A wall must part a hall with hydrogen equipment from the electrical yard behind it, on a flat slab. Measured from the wall's near end, its front face and the floor, two busbars, 40 wide and 120 high, cross it at 5,430 and 6,000, with their middles 416 up; each has 15 of insulation, and the gap round them is later filled gas-tight. The wall must run 7,660 to meet a kerb. Behind it, a transformer's area ends at 3,850 and must be shut off from a rectifier that starts at 5,210; a kerb 340 high, whose outer face lies 3,200 back, arrives at 1,210 and must be carried on to that partition. An oxygen water seal of about 7 kN sits astride the top, 2,680 up, and is held by two 16 × 150 anchor screws in the back at 5,525 and 5,785, 2,430 up. Twenty are needed a year.

The wall has to stop gas and carry a light load, so I pour it in reinforced concrete, 180 thick and 2,680 high. A cross wall of the same section starts at 3,850 and runs back to 3,290. It shuts the transformer's area off from the rectifier, and it also props the long wall near its middle. The kerb, 340 high and 180 thick, is cast on from 1,210 to the cross wall.

Plain concrete with nothing to tie it to the slab is not safe: away from the cross wall, a wind of 1 kN/m² tips each metre with 3.6 kNm, and its own 11.6 kN holds it with only 1.0 kNm. So both walls get 12 mm steel bars at 200 both ways in each face, clear of the window and the screw holes. The uprights that the window displaces stand beside it, two more on each side in each face. Starter bars of the same size and spacing are bonded 250 deep into the slab, clear of its cable ducts and joints, and lap the upright bars by 600. Where a duct or the window leaves starters out, the level bars carry the load to those beside it.

One joint of the slab runs under the long wall, 100 behind its front face. The uprights therefore lie outermost, with their middles 40 inside the faces, and a row of starters stands on each side of the joint. The back row is only 40 from it, so the holes are drilled with a guide. With a lever of 126, the wind's 3.6 kNm pulls the five starters in a metre of one face with 29 kN, or 6 kN each; at 2 N/mm², the bond of each holds 19 kN.

One window, 740 × 220, takes both busbars. It leaves at least 45 beside their insulation and 35 above and below, enough for the filling to flow round them. A single opening needs one box in the shuttering instead of two.

The screw holes are 13 wide and 150 deep from the back. The last 30 of concrete stays whole, so the fixings open no path for gas out of the hall.

CAD program (CadQuery, mm):

```python
"""Back wall."""

import cadquery as cq

SLAB_L = 19500
FLOOR = 400
WALL_T = 180
KERB_H = 340
WALL_H = 2680
BAY_L = SLAB_L / 3
WALL_X0, WALL_X1, WALL_Y = 5290, 12950, 8880
CROSS_WALL_X, CROSS_WALL_END = 9140, 12170
YARD_Y = 12080
STACK_PLINTH = (1310, 14020, 5230, 7970, 640)  # x0, x1, y0, y1, top
ANCHOR_L = 150
ANCHOR_PILOT = 13
CELLS = 230
PITCH = 41
CELLS_X0 = 1880
CELLS_X1 = CELLS_X0 + CELLS * PITCH
SILL_T = 40
SILL_Z = STACK_PLINTH[4]
SILL_TOP = SILL_Z + SILL_T
BAR_Z = SILL_TOP + 76 + 60
BAR_TURN_X = 10720
BAR_WINDOW = (BAR_TURN_X - 80, CELLS_X1 + 70, BAR_Z - 110, BAR_Z + 110)
SEAL_X0 = 10620
SEAL_X1 = 11270
SEAL_X = (SEAL_X0 + SEAL_X1) / 2
SEAL_ANCHORS = [(SEAL_X + dx, WALL_Y + WALL_T, 2830) for dx in (-130, 130)]  # into the back of the wall


def cuboid(x0, x1, y0, y1, z0, z1):
    return cq.Workplane("XY", origin=(x0, y0, z0)).box(x1 - x0, y1 - y0, z1 - z0, centered=False)


# Reinforced with 12 mm bars at 200 both ways in each face; starter bars, bonded 250 deep, tie it to the slab
x0, x1, z0, z1 = BAR_WINDOW
result = (
    cuboid(0, WALL_X1 - WALL_X0, 0, WALL_T, 0, WALL_H)
    .union(cuboid(CROSS_WALL_X - WALL_X0, CROSS_WALL_X - WALL_X0 + WALL_T, 0, CROSS_WALL_END - WALL_Y, 0, WALL_H))
    .union(cuboid(BAY_L - WALL_X0, CROSS_WALL_X - WALL_X0, YARD_Y - WALL_T - WALL_Y, YARD_Y - WALL_Y, 0, KERB_H))
    .cut(cuboid(x0 - WALL_X0, x1 - WALL_X0, 0, WALL_T, z0 - FLOOR, z1 - FLOOR))
)
anchors = (
    cq.Workplane("XZ", origin=(0, WALL_T, 0))
    .pushPoints([(x - WALL_X0, z - FLOOR) for x, _, z in SEAL_ANCHORS])
    .circle(ANCHOR_PILOT / 2)
    .extrude(ANCHOR_L)
)
result = result.cut(anchors)
```
